This rotor distributes oil in a hydraulic motor, at up to 470 rpm and 300 bar in either port. Depths run back from its front face.

Front: a flat plate with seven passages, 6 mm wide, radius 20 to 28.5. Twelve openings must meet them, alternately for port A and port B, with centres 15° either side of a spline space.

Around it: a 62 mm bore. Port B enters it through a 12 mm hole centred 18 deep.

Behind, at 22 deep: a fixed ring presses on it with lands of 30 to 34 and 45 to 52 mm diameter. Port A's oil comes through the ring's middle. The channel between them must drain to the centre.

Drive: 12 crowned teeth, module 2, 25°, 28.4 mm over the tips, 4 long, centred 4.4 deep, leaning 6°; its end reaches 8.2. The centre holds leakage oil, up to 140 bar.

3,000 a year.

Two sets of six windows must reach two different places. The front 10 mm is 61.9 mm in diameter and runs in the bore with 0.05 mm a side. Behind it the body drops to 53 mm, so port B's oil surrounds it. Six windows go 17 mm deep and break out through that smaller rim.

The other six are 5 mm deep. From each a 5.5 mm hole slants to the rear at radius 11, where it opens inside the ring's inner land.

The socket is 8.3 mm deep, 0.1 more than the drive reaches, with a relief at its floor for the cutter. A 36 mm relief in the front face holds leakage oil, which limits the area that lifts the valve off its plate. A 2 mm drilling drains the ring's channel into the socket.

It is turned from 20MnCr5, the windows milled in index with the spline, and hardened to 60 HRC. Its faces are ground.

CAD program (CadQuery, mm):

```python
"""Disc valve."""

import cadquery as cq
from math import acos, atan2, cos, degrees, hypot, radians, sin, tan

ROLLERS = 7
LOBES = ROLLERS - 1
TEETH, MODULE, PRESSURE_ANGLE = 12, 2, 25
SPACE_T, MAJOR_D, MINOR_D = 4.84, 29.1, 24.5
RELIEF_D = 29.5
WINDOW_W = 6
WINDOW_IN = 23
WINDOW_OUT = 25.5
VALVE_D, VALVE_T, VALVE_LAND, VALVE_RIM_D = 61.9, 22, 10, 53
FACE_RELIEF_D, FACE_RELIEF_DEPTH = 36, 0.5  # at case pressure, so that the oil behind the valve outweighs the film on its face
TIMING = 90 / LOBES  # a quarter of an orbit
RIM_WINDOW_DEPTH, CENTRE_WINDOW_DEPTH = 17, 5
FEED_D, FEED_FRONT, FEED_BACK = 5.5, (24.5, -3), (11, -VALVE_T)
VENT_D, VENT_R, VENT_FRONT = 2, 19.5, (8, -8)
SOCKET_DEPTH, SOCKET_RELIEF_W = 8.3, 2


def polar(r, angle):
    return r * cos(radians(angle)), r * sin(radians(angle))


POINT = tan(radians(31))  # depth of a drill's point to its radius
VALVE_OUTLINE = [(VALVE_D / 2 - 0.3, 0), (VALVE_D / 2, -0.3), (VALVE_D / 2, 0.5 - VALVE_LAND), (VALVE_D / 2 - 0.5, -VALVE_LAND),
                 (VALVE_RIM_D / 2 + 0.5, -VALVE_LAND), (VALVE_RIM_D / 2, -VALVE_LAND - 0.5), (VALVE_RIM_D / 2, -VALVE_T)]


def turned(points):
    """The solid turned about Z from a half section of (radius, z) points."""
    return cq.Workplane("XZ").polyline(points).close().revolve(360, (0, 0, 0), (0, 1, 0))


def drilled(d, depth):
    """A drilled hole from z = 0 down, with its point."""
    return turned([(0, 0), (d / 2, 0), (d / 2, -depth), (0, -depth - d / 2 * POINT)])


def flank(thickness, d):
    """Half the angle of an involute tooth at diameter d."""
    pitch_d, angle = TEETH * MODULE, radians(PRESSURE_ANGLE)
    rolled = acos(pitch_d * cos(angle) / d)
    return degrees(thickness / pitch_d + tan(angle) - angle - tan(rolled) + rolled)


def tooth(thickness, inner_d, outer_d, centre=0):
    """The outline of one tooth."""
    ds = inner_d, (inner_d + outer_d) / 2, outer_d
    left, right = ([polar(d / 2, centre + side * flank(thickness, d)) for d in ds] for side in (1, -1))
    return (
        cq.Workplane("XY")
        .moveTo(*left[0])
        .threePointArc(left[1], left[2])
        .threePointArc(polar(outer_d / 2, centre), right[2])
        .threePointArc(right[1], right[0])
        .threePointArc(polar(inner_d / 2, centre), left[0])
        .close()
    )


def inner_spline(depth):
    spline = cq.Workplane("XY").circle(MINOR_D / 2).extrude(-depth)
    for k in range(TEETH):
        spline = spline.union(tooth(SPACE_T, MINOR_D - 0.2, MAJOR_D, k * 360 / TEETH).extrude(-depth))
    return spline


def windows(count, start):
    return (
        cq.Workplane("XY")
        .polarArray((WINDOW_IN + WINDOW_OUT) / 2, start, 360, count)
        .slot2D(WINDOW_OUT - WINDOW_IN + WINDOW_W, WINDOW_W)
    )


def slanted(start, end, angle):
    """The place of a drilling from start to end, both (radius, z), in the plane at that angle, and its length."""
    dr, dz = start[0] - end[0], start[1] - end[1]
    place = cq.Location((0, 0, 0), (0, 0, 1), angle) * cq.Location((start[0], 0, start[1]), (0, 1, 0), degrees(atan2(dr, dz)))
    return place, hypot(dr, dz)


FEEDS = [slanted(FEED_BACK, FEED_FRONT, TIMING + k * 360 / LOBES) for k in range(LOBES)]
VENT = slanted((VENT_R, -VALVE_T), VENT_FRONT, -TIMING)

valve = (
    turned([(0, 0), *VALVE_OUTLINE, (0, -VALVE_T)])
    .cut(inner_spline(SOCKET_DEPTH))
    .cut(cq.Workplane("XY", origin=(0, 0, -SOCKET_DEPTH)).circle(RELIEF_D / 2).extrude(SOCKET_RELIEF_W))
    .cut(cq.Workplane("XY").circle(FACE_RELIEF_D / 2).extrude(-FACE_RELIEF_DEPTH))
    .cut(windows(LOBES, -TIMING).extrude(-RIM_WINDOW_DEPTH))  # these break out of the rim: port B
    .cut(windows(LOBES, TIMING).extrude(-CENTRE_WINDOW_DEPTH))  # these are drilled to the back: port A
)
for d, (place, length) in [*((FEED_D, feed) for feed in FEEDS), (VENT_D, VENT)]:
    hole = drilled(d, length + d - 1).val()
    valve = valve.cut(cq.Workplane(obj=hole.moved(place * cq.Location((0, 0, d)))))

result = valve
```
